Water sensors hang in open shafts through a buoy's polyethylene float. Each shaft needs a lid that carries its sensor and comes off with it. The shaft's axis is the datum.

The shaft's mouth is rounded and about 246 mm across at the top. Six M6 inserts lie round it in the float, on a 260 mm circle, starting in line with the handle. A bought bow handle sits on top, with M6 threads 88 mm apart. Screws come up into it from a steel disc, 188 mm across, that lies flat against the lid's underside and holds the sensor.

The sensor's 6 mm cable comes up 28 mm from the axis, square to the handle's line, and must leave sideways toward the middle of the buoy. The hanging load is 300 N in a seaway. Sun and sea take the deck from 10 to 50 °C. 96 a year.

Heat decides the material. Over 40 °C, polyethylene grows about 1.4 mm more than steel across the 260 mm circle, and the screws have only 0.3 mm of play all round. A lid of HDPE grows with the float, so its screws stay in line. I mill it from white sheet.

It is 290 mm across, which leaves 15 mm outside the screw circle, and 10 mm thick. The steel disc hangs below the lid and can't back it: the load goes up the two screws and comes down on the lid through the handle's feet. Across the line of the feet, each half of the mouth's rim carries 150 N at a mean lever of 78 mm, or 11 700 N mm. Over 233 mm of full section, the mouth's width less two holes, that is about 3 MPa. Along the cable's groove the lever is 34 mm, and the 147 mm left whole see about 2 MPa. Even three times as much beside the holes stays under the 15 MPa or so at which HDPE yields at 50 °C.

Six holes of 6.6 mm take the lid's screws, and two more, 88 mm apart, let the handle's screws through. In the underside a groove 8 mm wide and 6.5 mm deep runs from 28 mm off the axis out through the rim, between two screws. The cable lies in it unpinched, with 3.5 mm of lid above. A 2 mm bevel breaks the top edge.

The part in FreeCAD (millimetres):

```python
"""Shaft cover."""

import math
import FreeCAD as App
import Part
from FreeCAD import Vector

COVER_D, COVER_T, COVER_BEVEL, COVER_SCREW_R, COVER_SCREWS = 290, 10, 2, 130, 6
CABLE_GROOVE = (8, 6.5)
HANDLE_SPAN = 88
SENSOR_SCREW_R = 28
CLEAR = {3: 3.2, 4: 4.5, 5: 5.5, 6: 6.6, 8: 9, 10: 11, 12: 13.5, 16: 17.5}


def polar(r, angle):
    return r * math.cos(math.radians(angle)), r * math.sin(math.radians(angle))


def circle_of(r, count, start=0):
    return [polar(r, start + 360 * k / count) for k in range(count)]


COVER_HOLES = circle_of(COVER_SCREW_R, COVER_SCREWS)
HANDLE_HOLES = circle_of(HANDLE_SPAN / 2, 2)

cover = Part.makeCylinder(COVER_D / 2, COVER_T)
top_edges = [e for e in cover.Edges if e.BoundBox.ZMin > COVER_T - 0.1]
cover = cover.makeChamfer(COVER_BEVEL, top_edges)

for x, y in COVER_HOLES + HANDLE_HOLES:
    cover = cover.cut(Part.makeCylinder(CLEAR[6] / 2, COVER_T + 2, Vector(x, y, -1)))

# the sensor's cable leaves under the cover, toward the middle of the buoy (-Y)
half = CABLE_GROOVE[0] / 2
y_in = -SENSOR_SCREW_R
y_out = -SENSOR_SCREW_R - COVER_D / 2
end = Part.Arc(Vector(half, y_in, 0), Vector(0, y_in + half, 0), Vector(-half, y_in, 0)).toShape()
sides = Part.makePolygon([
    Vector(-half, y_in, 0),
    Vector(-half, y_out, 0),
    Vector(half, y_out, 0),
    Vector(half, y_in, 0),
])
groove = Part.Face(Part.Wire([end] + sides.Edges)).extrude(Vector(0, 0, CABLE_GROOVE[1]))
cover = cover.cut(groove)

result = cover
Part.show(result)
```
